We need 40,000 a year of the conductor that joins one thyristor's anode, a cathode strap and the AC terminal on top of a 61 x 28 mm alumina plate. From the plate's centre, the anode spacer is a 17 mm square at (-16.5, 3.3), the terminal's foot covers x -29 to -17, y -12.8 to -8.9, and the strap lands on x -16.3 to -11.3, y -12.6 to -6.4. A plus conductor begins at x -6.5 and a trigger pad fills x -29.3 to -26.7, y 2.8 to 12.8; both may differ by 1,200 V and need nominally 0.9 mm of bare ceramic, and the plate's edge needs 1 mm. It carries 250 A rms for each of two thyristors and passes 256 W into the ceramic, under gel.

Three landings and two live neighbours set the outline. The track spans x -29.3 to -7.5 and y ±12.8, with a corner of 3.6 x 11 mm taken out for the trigger pad. That leaves 1 mm to the pad and to the plus conductor, and 1.2 mm to the ceramic's edge.

Foil of 0.3 mm is enough because the ways are short. From the terminal's foot to the spacer there are 3.7 mm, with 8 x 0.3 = 2.4 mm² directly between them: at most 38 microhms with the copper at 125 °C, or 2.4 W at 250 A. The strap lands only 0.7 mm from the foot.

Oxygen-free copper is blanked and brazed on. All corners have 0.5 mm radii, which spares the die and avoids sharp points in the electric field.

The model, in OpenSCAD:

```openscad
// AC track.

$fn = 96;

CERAMIC_L = 61;
CERAMIC_W = 28;
FOIL_T = 0.3;
FOIL_R = 0.5;
MARGIN = 1.2;
TRACK_GAP = 1;
COPPER_X = CERAMIC_L / 2 - MARGIN;
COPPER_Y = CERAMIC_W / 2 - MARGIN;
CHIP = 18;
CHIP_X = 16.5;
PAD_W = 2.6;
PAD_L = 10;
INNER_X = CHIP_X - CHIP / 2;
OUTER_X = COPPER_X - PAD_W - TRACK_GAP;
STEP_Y = COPPER_Y - PAD_L - TRACK_GAP;
MINUS_TRACK = [
    [INNER_X, -COPPER_Y],
    [COPPER_X, -COPPER_Y],
    [COPPER_X, STEP_Y],
    [OUTER_X, STEP_Y],
    [OUTER_X, COPPER_Y],
    [INNER_X, COPPER_Y]
];
AC_TRACK = [for (p = MINUS_TRACK) [-p[0], p[1]]];

// Flat foil with all corners, inner and outer, rounded to the same radius
module flat(outline, radius, thickness) {
    linear_extrude(height = thickness)
        offset(r = radius)
            offset(r = -2 * radius)
                offset(delta = radius)
                    polygon(outline);
}

flat(AC_TRACK, FOIL_R, FOIL_T);
```
